If a mower's swinging arm is dragged right round past its slipping clutch, something must catch it. The stop hangs from the column's 8 mm floor plate of S235 steel, in a hole 0.3 mm wider than the stop, 145 mm ahead of the swing axis and 8 mm outward. The arm's flank arrives between 51 and 74 mm below the plate's underside and pushes sideways with up to 1.7 kN, centred about 64 mm down. An elastic sleeve, 32 mm outside, goes round the stop to soften the blow; its bore follows the stop. Nothing may stand proud of the plate's top, as other units are fitted close by. Wet grass and mud reach it. The yearly need is 40.

The stop is a cantilever, and its root decides the size. With play in the hole, that root is the weld's lower edge, 3 mm above the plate's underside: 1700 N x 67 mm = 114 N m. A 20 mm pin has 785 mm³ and sees 145 MPa, well under half the yield of S355. A 16 mm pin would see 283 MPa, too near yield for a blow. At 20 mm the sleeve still has a 6 mm wall.

It is plain bright bar, cut 82 mm long: 8 mm in the plate and 74 mm below it, to the end of the contact band. The lathe only faces and chamfers it.

The top chamfer is 5 mm. The pin is welded from above inside that groove, so the weld can be dressed level with the plate. The groove must be welded full. The pin has play in its hole, so the weld alone takes the moment: 1700 N x 69.5 mm = 118 N m, on a ring 20 mm across and 5 mm deep. That is 118 N m / (π x 10² x 5 mm³) = 75 MPa in shear, and the plate's S235 yields at about 136 MPa. With a 3 mm chamfer the weld would see 127 MPa, too near yield for a blow. The 1 mm chamfer at the foot leads the sleeve on.

The model, in FreeCAD:

```python
"""Swing stop. z = 0 is the top of the column's floor plate, and the stop hangs down from there. Welded into the plate from above, in the stop's top chamfer."""

import FreeCAD as App
import Part
from FreeCAD import Vector

PLATE_T = 8
BUFFER_H = 74
STOP_PIN_D = 20


def edges_at(shape, z):
    """The edges of a shape that are centred at height z."""
    return [e for e in shape.Edges if abs(e.CenterOfMass.z - z) < 1e-4]


bottom = -PLATE_T - BUFFER_H
part = Part.makeCylinder(STOP_PIN_D / 2, PLATE_T + BUFFER_H, Vector(0, 0, bottom))
part = part.makeChamfer(1, edges_at(part, bottom))
part = part.makeChamfer(5, edges_at(part, 0))

result = part
Part.show(result)
```
